The front axle of a small site machine rocks on a pin that sticks out ahead of the frame, and this plate holds the pin where it leaves the frame. Measured from the pin's axis, two level steel tubes, 90 mm high and 50 mm wide, end against the plate's back, from 150 to 200 mm out on each side and from 70 mm below to 20 mm above; two 30 mm round stops that limit the rocking pass through it 125 mm out on each side and 10 mm below. The pin has a 36 mm tail and a 40 mm shoulder that bears on the front face, a second seat 100 mm behind shares the load, and at a 2 g bump this one takes about 5 kN, in mud and wash water, on 40 machines a year.

The tubes are steel and the joint is permanent, so the plate is S235, laser-cut and welded to their ends. It is 400 mm wide and 90 mm high at the tubes, 108 mm at the pin, and covers both tube ends.

The pin lies only 20 mm below the tubes' top. A plain rectangle would leave 2 mm of metal above the 36 mm hole. The outline therefore rises in a 38 mm radius about the pin, which leaves at least 20 mm all round, and 20 mm fillets lead into the straight edge.

At 12 mm thick, the seat's pressure is 5,000 / (36 x 12) = 12 MPa, which is low. The pin's seat is bored to 36 mm after welding, in one set-up with the seat behind it, because weld shrinkage would otherwise put the two out of line. A hole cut at the finished 36 mm would leave the boring tool nothing to cut, so the laser cuts it at 32 mm, and 2 mm a side is left to bore. The designer of the seat behind is asked for the same 32 mm hole. The stops' holes are 30.3 mm, enough to slip the bars in and weld them.

The part in build123d (millimetres):

```python
"""Nose plate, drawn lying flat: the origin is on the pin's axis at the front face, y is up on the machine, and z runs back toward the tubes."""

import functools
from build123d import *

piece = functools.cache
SIDES = (-1, 1)  # left, right
RAIL_H = 90
RAIL_BOTTOM = 470
RAIL_Z = RAIL_BOTTOM + RAIL_H / 2
NOSE_Y = 200
NOSE_T = 12
AXLE_Z = 540
PIN_TAIL_D = 36
BORE_STOCK = 2  # left on each side of the pin's hole, which is bored to the tail's size after welding
ROCK_STOP_Y = 125
ROCK_STOP_Z = 530
ROCK_STOP_D = 30


def circles(plane, d, places):
    """Holes of one size."""
    with BuildSketch(plane) as holes:
        with Locations(*places):
            Circle(d / 2)
    return holes.sketch


def pivot_plate(half):
    """The outline of a plate that carries the axle's pin, about that pin."""
    with BuildSketch() as outline:
        with Locations((0, RAIL_Z - AXLE_Z)):
            Rectangle(2 * half, RAIL_H)
        Circle(38)
        fillet(outline.vertices().filter_by(lambda v: abs(v.X) < 40 and v.Y > 0), 20)
        Circle(PIN_TAIL_D / 2 - BORE_STOCK, mode=Mode.SUBTRACT)
    return outline.sketch


@piece
def make_nose_plate():
    with BuildPart() as plate:
        extrude(pivot_plate(NOSE_Y), amount=NOSE_T)
        extrude(circles(Plane.XY, ROCK_STOP_D + 0.3, [(s * ROCK_STOP_Y, ROCK_STOP_Z - AXLE_Z) for s in SIDES]), amount=NOSE_T, mode=Mode.SUBTRACT)
    return plate.part


result = make_nose_plate()
```
